An aircraft's fin is glued together from two halves on its middle plane, and this is the right-hand one. Datum: the root's leading edge; heights upward, y aft, in mm.
- Height 295, between the tail mount's foot and a thin tip plate. The leading edge is upright.
- Whole section: symmetric, 10 % thick, chord 197 at the root and 138 at the tip, of which the rudder takes the rear 27 %.
- Two 6 mm carbon rods stand in the middle plane at y 52 and 75, over the full height.
- Rudder hinge axis, in the middle plane: from y 144.3 at the root to 101.2 at the top. Hinge shanks, 3 across and 18 long, lie square to it at heights 18, 114 and 220, in solid material.
- Side load on the whole fin: about 14 N.
- Film goes round both halves. Low mass is essential this far aft. Three a year.

Splitting on the middle plane gives each half a flat face to lie on while the curved side is routed. Rods and hinges can then be laid in half-round grooves before the fin is closed, so nothing has to be drilled 295 mm deep in foam.

The rod grooves are 6.2 mm across. Those for the hinges are 3.1 mm across, run square to the sloping hinge line, and reach 22 mm from it.

The rods carry the side load, so I cut five bays through the polystyrene, each 45 mm high, from y 12 to 8 mm short of the hinge line. The 8 mm ribs between them hold the hinges at 114 and 220. The lowest hinge, at 18, falls within the first bay's height, so that bay stops 26 mm short and leaves a solid block for the shank.

A slit 2 mm wide runs 20 mm down from the top, over the rear rod.

CAD program (CadQuery, mm):

```python
"""Starboard fin half, lying on its flat face. Origin at the root's leading edge; x is the height, y aft, z to starboard from the middle plane."""

import cadquery as cq

PLAY = 0.2
STRINGER_D = 6
WING_T = 30
BAY_R = 5.5  # corners of the lightening bays, which go right through between full-depth ribs; the rods cross them under the film
HINGE_GAP = 0.5
HINGE_L = 18
HINGE_HOLE = 3.1
TAIL_Y = 1172
TAIL_RODS = (56, 79)
RIB_W = 8
FIN_HALF = [(0, 0.6, 1, 1.5), (5, 3, 1, 0.23), (30, 5, 1, 0), (73, 2.8, 1, -0.09)]
FIN_Y, FIN_PANEL, FIN_CHORDS = 1176, 295, (197, 138)
FIN_RODS = [TAIL_Y + y - FIN_Y for y in TAIL_RODS]
FIN_BAYS, FIN_BAY_FRONT, FIN_HINGE_BLOCK = (10, 53, 5), 12, 26
FIN_SLIT = (2, 20)
RUDDER_HINGES = (18, 114, 220)


def rudder_hinge_y(height):
    """Aft of the fin's leading edge, at that height over its root."""
    return fin_chord(height) * FIN_HALF[-1][0] / 100 + HINGE_GAP


def fin_chord(height):
    return FIN_CHORDS[0] + (FIN_CHORDS[1] - FIN_CHORDS[0]) * height / FIN_PANEL


def surface(table, height, scale):
    """Two tangent arcs between each row and the next; scale is the millimetres of one per cent."""
    rows = [
        (cq.Vector(height, y * scale, z * scale), cq.Vector(0, dy, dz).normalized())
        for y, z, dy, dz in table
    ]
    edges = []
    for (a, s), (b, t) in zip(rows, rows[1:]):
        apex = a + s * ((b - a).cross(t).x / s.cross(t).x)
        weights = (b - apex).Length, (a - apex).Length, (b - a).Length
        joint = (a * weights[0] + b * weights[1] + apex * weights[2]) * (1 / sum(weights))
        edges.append(cq.Edge.makeTangentArc(a, s, joint))
        edges.append(cq.Edge.makeTangentArc(joint, b - a, b))
    return edges


def fin_half_section(height):
    scale = fin_chord(height) / 100
    nose, hinge = (
        cq.Vector(height, y * scale, z * scale) for y, z, *_ in (FIN_HALF[0], FIN_HALF[-1])
    )
    corners = [hinge, cq.Vector(height, hinge.y, 0), cq.Vector(height, 0, 0), nose]
    lines = [cq.Edge.makeLine(a, b) for a, b in zip(corners, corners[1:])]
    return cq.Wire.assembleEdges(surface(FIN_HALF, height, scale) + lines)


def between_ribs(first, pitch, count):
    return [(first + k * pitch, first + (k + 1) * pitch - RIB_W) for k in range(count)]


def fin_core():
    panel = cq.Solid.makeLoft([fin_half_section(0), fin_half_section(FIN_PANEL)], True)
    rods = (
        cq.Workplane("YZ", origin=(-1, 0, 0))
        .pushPoints([(y, 0) for y in FIN_RODS])
        .circle((STRINGER_D + PLAY) / 2)
        .extrude(FIN_PANEL + 2)
    )
    return cq.Workplane(obj=panel).cut(rods)


# square to the hinge line, in a fin half
FIN_FORWARD = cq.Vector(rudder_hinge_y(FIN_PANEL) - rudder_hinge_y(0), -FIN_PANEL, 0)

part = fin_core()

# The lowest bay stops short of the hinge at height 18.
strips = [FIN_HINGE_BLOCK] + [RIB_W] * (FIN_BAYS[2] - 1)
for (x0, x1), strip in zip(between_ribs(*FIN_BAYS), strips):
    bay = (
        cq.Workplane("XY")
        .polyline(
            [
                (x0, FIN_BAY_FRONT),
                (x1, FIN_BAY_FRONT),
                (x1, rudder_hinge_y(x1) - strip),
                (x0, rudder_hinge_y(x0) - strip),
            ]
        )
        .close()
        .extrude(WING_T + 1)
        .edges("|Z")
        .fillet(BAY_R)
    )
    part = part.cut(bay)

for x in RUDDER_HINGES:
    plane = cq.Plane(origin=(x, rudder_hinge_y(x), 0), xDir=(0, 0, 1), normal=FIN_FORWARD)
    part = part.cut(cq.Workplane(plane).circle(HINGE_HOLE / 2).extrude(HINGE_L + 4))

slit = (
    cq.Workplane("XY", origin=(FIN_PANEL, FIN_RODS[1], 0))
    .slot2D(2 * FIN_SLIT[1], FIN_SLIT[0])
    .extrude(12)
)

result = part.cut(slit)
```
